- Where a piston shaft leaves its air cylinder, this part guides it, keeps the air in and stops the piston.
- Datum: the piston's rear face at its stop.
- Cylinder: 40 mm bore, ending at a flat wall 4 mm behind the datum. The wall is 12 mm thick, with a 22.0 mm hole that widens to 23.7 mm at its mouth.
- Closing air enters through a 3 mm hole in the cylinder's side, centred 2 mm behind the datum. It must reach the piston at its stop.
- Shaft: ground stainless steel, 11.94 mm, moving 72 mm.
- A rack on the shaft comes to 20 mm behind the datum.
- The part is fitted from the cylinder's open front; the wall's back can be reached from the gear room.
- Loads: 7 bar from the front, and 880 N from the piston.
- PFPE grease, 150 °C bake, one million cycles.
- One per valve, 400 a year.

Guide, seal and stop are combined in one turned piece. Bronze CuSn12 runs well on a ground steel shaft in grease.

- **Flange:** 28 mm in diameter and 4 mm thick, which puts the stop at the datum. The piston's 880 N passes to about 174 mm² of wall, or 5 MPa. Around the flange a ring 6 mm wide stays open, so closing air reaches the piston.
- **Shaft seal:** a 2.62 mm O-ring in an inner groove, squeezed 17%, moderate for a moving seal.
- **Wall seal:** a 1.78 mm O-ring in an outer groove, squeezed 24%, since it doesn't slide.
- **Groove places:** 3.5 and 9 mm from the front. One above the other they would leave 1.5 mm of metal; staggered, 2.8 mm stays outside the inner groove.
- **Hold:** air presses the flange on the wall. A circlip behind the wall, with 0.3 mm play, stops the shaft from dragging the gland forward.
- **Length:** 19 mm, so the rack stays 1 mm clear.

The part in build123d (millimetres):

```python
"""Gland."""

from build123d import *

EDGE = 0.5
PLAY = 0.06  # off the shaft in sliding fits
END_PLAY = 0.2  # from the wall's back to the circlip groove
GROOVE_W = 2.4
GROOVE_H = 1.35
AIR_GROOVE_W = 3.5
AIR_GROOVE_H = 2.15
GLAND_D, GLAND_L, GLAND_FLANGE_D, GLAND_FLANGE_T, HEAD_WALL = 22, 19, 28, 4, 12
GLAND_SEAL, GLAND_RING = 3.5, 9  # middles of the inner and outer groove
GLAND_CLIP_AT = GLAND_FLANGE_T + HEAD_WALL + END_PLAY
ROD_D = 12
GLAND_CLIP = (21, 1.3, 1.2, 4.2, 2.8, 2, 4, 3.6)
CUT = Mode.SUBTRACT


def rod(d, z0, z1, mode=Mode.ADD):
    """A cylinder along z at each current location."""
    with Locations((0, 0, (z0 + z1) / 2)):
        Cylinder(d / 2, abs(z1 - z0), mode=mode)


def groove(d0, d1, z, width):
    """A turned groove between two diameters, with its middle at z."""
    with BuildPart() as ring:
        rod(max(d0, d1), z - width / 2, z + width / 2)
        Hole(min(d0, d1) / 2, abs(z) + width)
    add(ring.part, mode=CUT)


def rims(part, d, *heights):
    """The round edges of one diameter at these heights."""
    return [e for e in part.edges().filter_by(GeomType.CIRCLE) if abs(2 * e.radius - d) < 1e-3 and any(abs(e.arc_center.Z - z) < 1e-3 for z in heights)]


with BuildPart() as gland:
    rod(GLAND_FLANGE_D, 0, GLAND_FLANGE_T)
    rod(GLAND_D - PLAY, 0, GLAND_L)
    Hole(ROD_D / 2)
    chamfer(rims(gland, GLAND_D - PLAY, GLAND_L), EDGE)
    groove(ROD_D, ROD_D + 2 * AIR_GROOVE_H, GLAND_SEAL, AIR_GROOVE_W)
    groove(GLAND_D, GLAND_D - 2 * GROOVE_H, GLAND_RING, GROOVE_W)
    groove(GLAND_D, GLAND_CLIP[0], GLAND_CLIP_AT + GLAND_CLIP[1] / 2, GLAND_CLIP[1])

result = gland.part
```
